- End wall of a stage spotlight: it ties four corner profiles together, lets the beam out and steadies two lens rods.
- Datum: beam axis, seen from the front, x to the right, y up.
- The shell behind it is 220 x 186 mm with 55 mm corner radii. Each side has a recess: its floor is 101 mm from the axis for y = ±26, and it slopes out to the full width at ±33.
- M5 threads in the profile ends at (±104, ±44) and (±56, ±87).
- Rod ends, 6 mm across, at (-80, ±38). They reach 2 mm past the shell's end and must not stand proud.
- The lens behind has a clear face of 124 mm.
- Side load from each rod: under 15 N. Indoor use, often knocked in transport.
- 1,500 a year.

This can be a flat plate, so it is laser-cut from 2 mm DC01 steel and powder-coated, with no bends and no tool. Two millimetres also brings the rod ends flush with the outer face.

The outline repeats the shell, including the notch at each side. A plain rounded rectangle would stand across the ends of the recesses; the notches let them run out cleanly, while the plate still covers the end of the sheet that forms the recess floor.

Eight 5.5 mm holes take the M5 screws, two into each profile, so each corner is held against turning. The 125 mm opening is just wider than the lens's clear face.

The rod holes are 6.5 mm. That 0.5 mm of play lets the plate go over both rods at once and still line up with all eight threads, while it holds the rods sideways.

The model, in CadQuery:

```python
"""Front plate."""

import cadquery as cq

CLEAR = {3: 3.4, 4: 4.5, 5: 5.5, 6: 6.6, 8: 8.5}  # clearance holes


def four(x, y):
    return [(a * x, b * y) for a in (-1, 1) for b in (-1, 1)]


half_h = 93
corner_r = 55
half_w = 110
plate_t = 2
ports = [(104, 44), (56, 87)]
end_holes = [p for port in ports for p in four(*port)]
band_z = 33
recess_z = 26
recess_y = 101
front_opening = 125
rods = [(-80, -38), (-80, 38)]
rod_tip = 6

recess = (
    cq.Workplane("XY")
    .polyline([(recess_y, recess_z), (recess_y, -recess_z), (half_w, -band_z), (half_w, band_z)])
    .close()
    .extrude(plate_t)
)

plate = (
    cq.Workplane("XY")
    .box(2 * half_w, 2 * half_h, plate_t, centered=(True, True, False))
    .edges("|Z")
    .fillet(corner_r)
    .cut(recess)
    .cut(recess.mirror("YZ"))
)

result = (
    plate.faces(">Z").workplane(origin=(0, 0, plate_t))
    .pushPoints(end_holes)
    .hole(CLEAR[5])
    .faces(">Z").workplane(origin=(0, 0, plate_t))
    .hole(front_opening)
    .faces(">Z").workplane(origin=(0, 0, plate_t))
    .pushPoints(rods)
    .hole(rod_tip + 0.5)
)
```
